- Holds a robot arm's supply lead up under a cart's steel worktop, behind a drawer, so that it cannot sag into the drawer's way.
- Datum: the worktop's underside and the lead's axis.
- The lead is 10 mm across and runs level, 22 mm below the worktop. A rubber grommet for a 20 mm hole grips it; grommets are sold for panels of several thicknesses.
- Room: 30 mm from the lead's axis to the closed drawer, 40 mm to a rib on the other side.
- Load: the lead's weight and a hand's tug, 100 N along the lead.
- The worktop is welded steel; the place is dusty but out of the spatter.
- Quantity: 600 a year.

A flat plate on edge is enough: its top edge is welded to the worktop and the lead passes through it. S235 suits the weld, and the laser cuts outline and hole together, with no bend.

The plate is 44 mm square with the 20 mm hole in the middle, which puts the lead at the required 22 mm. That leaves 12 mm of steel round the hole and 8 mm of air to the drawer.

A 100 N tug at the hole bends the plate at its weld by 100 × 22 = 2,200 N mm. With 4 mm thickness the section is 44 × 4² / 6 = 117 mm³, so the stress is 19 MPa. The grommet is ordered for a 4 mm panel. Tumbling takes the sharpness off the edges before coating.

The part in CadQuery (millimetres):

```python
"""Cable tab. Carries the arm's supply lead behind the drawer. The edge at y = 0 is welded under the worktop; y points down from there."""

import cadquery as cq

POST_T = 4
GROMMET_HOLE = 20
CABLE_TAB = 44

result = (
    cq.Workplane("XY", origin=(0, CABLE_TAB / 2, 0))
    .rect(CABLE_TAB, CABLE_TAB)
    .circle(GROMMET_HOLE / 2)
    .extrude(POST_T)
)
```
